A tote of up to 20 kg rides on a robot's lower deck, in a shallow field. The mat for that field keeps the tote from sliding when the robot brakes at 1.2 m/s², and covers a screwed hatch lid, so it must lift out without tools.

The field, with y = 0 on the wheels' axis: rear edge straight at y = 119, sides at x = ±201, these corners R12. Its front corners are R93 about (±136.6, −87.8), and its front edge is R678 about (0, 481), foremost at y = −197. Where side and front corner meet, it is rounded R12 too.

The hatch lid stands 0.16 mm above the field. The rim round the field is lowest at the front, 1.7 mm above it, and totes slide in over it there. Spilt drinks and wiping must not harm the mat. 200 a year.

Braking pulls on the tote with 20 × 1.2 = 24 N, against 200 N of weight, so a friction of 0.12 would hold it. Rubber gives several times that, even when dusty. I choose EPDM, which stands water and cleaning.

The thickness follows from the front rim. On the lid, a 1 mm mat has its top 1.16 mm above the field, about 0.5 mm below the rim. A 2 mm mat would stand above the rim, and an incoming tote would catch its edge and push it back.

The outline is the field's, 0.5 mm smaller all round: 401 mm wide and 315 mm long. The field's edges hold the mat in place, so it needs no adhesive and lifts out by hand. It has no holes, so it covers the lid's screws as well. A flat outline like this is laser-cut from sheet.

The model, in FreeCAD:

```python
"""Deck mat."""

import math

import FreeCAD as App
import Part
from FreeCAD import Vector

HALF_WIDTH, WIDEST_Y, FRONT_Y = 255, -25, -219
FRONT_BOW, SIDE_BOW, FRONT_CORNER = 700, 700, 115
FIELD_R = 12
LOWER_FIELD_X, LOWER_FIELD_Y, LOWER_FIELD_INSET, MAT_T = 201, 119, 22, 1
UP = Vector(0, 0, 1)


def radial(centre, radius, angle):
    return centre[0] + radius * math.cos(angle), centre[1] + radius * math.sin(angle)


def toward(a, b):
    return math.atan2(b[1] - a[1], b[0] - a[0])


def front_corner():
    """The centre of the base's right front corner, and the angle at which the front meets it."""
    front, side = (0, FRONT_Y + FRONT_BOW), (HALF_WIDTH - SIDE_BOW, WIDEST_Y)
    span = math.dist(side, front)
    reach = SIDE_BOW - FRONT_CORNER
    spread = math.acos((span**2 + reach**2 - (FRONT_BOW - FRONT_CORNER) ** 2) / (2 * span * reach))
    near = radial(side, reach, toward(side, front) - spread)
    return near, toward(front, near)


def lower_field(grow=0):
    """A deck's recessed field: square at the rear, and following the outline at the front."""
    inset = LOWER_FIELD_INSET - grow
    half_x, rear_y, radius = LOWER_FIELD_X + grow, LOWER_FIELD_Y + grow, FIELD_R + grow
    near, start = front_corner()
    corner_r = FRONT_CORNER - inset

    # the front fillet touches the corner's arc and the straight side
    x = half_x - radius
    low = (x, near[1] - math.sqrt((corner_r - radius) ** 2 - (x - near[0]) ** 2))
    high = (x, rear_y - radius)
    end = toward(near, low)

    def arc(side, centre, r, a, b):
        points = [radial(centre, r, angle) for angle in (a, (a + b) / 2, b)]
        return Part.Arc(*(Vector(side * px, py, 0) for px, py in points)).toShape()

    def flank(side):
        """One side's edges, from the front to the rear."""
        return [
            arc(side, near, corner_r, start, end),
            arc(side, low, radius, end, 0),
            Part.LineSegment(Vector(side * half_x, low[1], 0), Vector(side * half_x, high[1], 0)).toShape(),
            arc(side, high, radius, 0, math.pi / 2),
        ]

    join_x, join_y = radial(near, corner_r, start)
    front = Part.Arc(Vector(-join_x, join_y, 0), Vector(0, FRONT_Y + inset, 0), Vector(join_x, join_y, 0)).toShape()
    rear = Part.LineSegment(Vector(x, rear_y, 0), Vector(-x, rear_y, 0)).toShape()
    return Part.Face(Part.Wire([front, *flank(1), rear, *reversed(flank(-1))]))


mat = lower_field(-0.5).extrude(UP * MAT_T)

result = mat
Part.show(result)
```
